- Raises and lowers the arm of a dispensing head. The arm must only rest on it: if the tips meet a plate, the nut runs on downwards and leaves the arm behind.
- Screw: upright, steel, 6 mm with 1 mm lead, turned by a motor set to 0.037 N m. It passes on up through a 7 mm hole in the arm.
- Arm: flat underside, reaching 12 mm to each side of the screw.
- A fixed upright 4 mm pin, 18 mm to the right of the screw, is there to stop the nut from turning.
- Bottom of the travel: the arm's underside is then 19 mm above a flat foot, and the nut must go no lower. The foot has a 22.5 mm hole round the screw.
- Load: about 6 N, the weight of head and arm, which must stay up when power fails. At the top, the motor may drive the arm against a stop.
- No grease; 10 to 40 °C.
- 500 a year.

Since the arm has to lift off freely, the nut gets a plain flat top and nothing that holds the arm. Something else must then stop it from turning, so the block reaches sideways to the fixed pin.

The pin's hole is 4.2 mm, which slides on the 4 mm pin. At 18 mm from the screw, the motor's full torque presses on the pin with only 37/18 = 2 N, so friction there hardly hinders the nut.

The block is 19 mm high. At the bottom of the travel it is its own stop: the part round the screw hangs over the foot's hole, but the end with the pin's hole, from 11 to 24 mm beside the screw, stands on the foot. Its 19 turns of thread also bear a run against the top stop: at most 2π x 37/1 = 230 N, or 230/(π x 6 x 19/2) = 1.3 MPa of shear.

Acetal slides dry on screw and pin, and I mill the piece from it. The thread climbs 1/(π x 5.5) = 0.06, less than the friction between acetal and steel, so the weight can't turn the screw when power fails.

The part in OpenSCAD (millimetres):

```openscad
// Lift nut. The arm only rests on it, so the tips press on what is under them with no more than the head's weight; a pin keeps it from turning.

$fn = 96;

eps = 0.01;

deck_z = 70;
block_h = 13;
lift_z = deck_z + block_h;
foot_t = 10;
nut_pin_x = 18;
arm_z = 162;
z_travel = [-50, 1];
z_nut_h = arm_z + z_travel[0] - lift_z - foot_t;

module rect(x0, x1, y0, y1, r = 0) {
    translate([x0 + r, y0 + r])
        offset(r = r)
            square([x1 - x0 - 2 * r, y1 - y0 - 2 * r]);
}

// Extrudes a rectangle with corners r from z0 to z1.
module block(x0, x1, y0, y1, z0, z1, r = 0) {
    translate([0, 0, z0])
        linear_extrude(z1 - z0)
            rect(x0, x1, y0, y1, r);
}

// Round holes that run down from the points.
module holes(points, d, depth) {
    for (p = points)
        translate([p[0], p[1], p[2] - depth - eps])
            cylinder(d = d, h = depth + 2 * eps);
}

difference() {
    block(-7, nut_pin_x + 6, -7, 7, -z_nut_h, 0, 3);
    holes([[0, 0, 0]], 6, z_nut_h);
    holes([[nut_pin_x, 0, 0]], 4.2, z_nut_h);
}
```
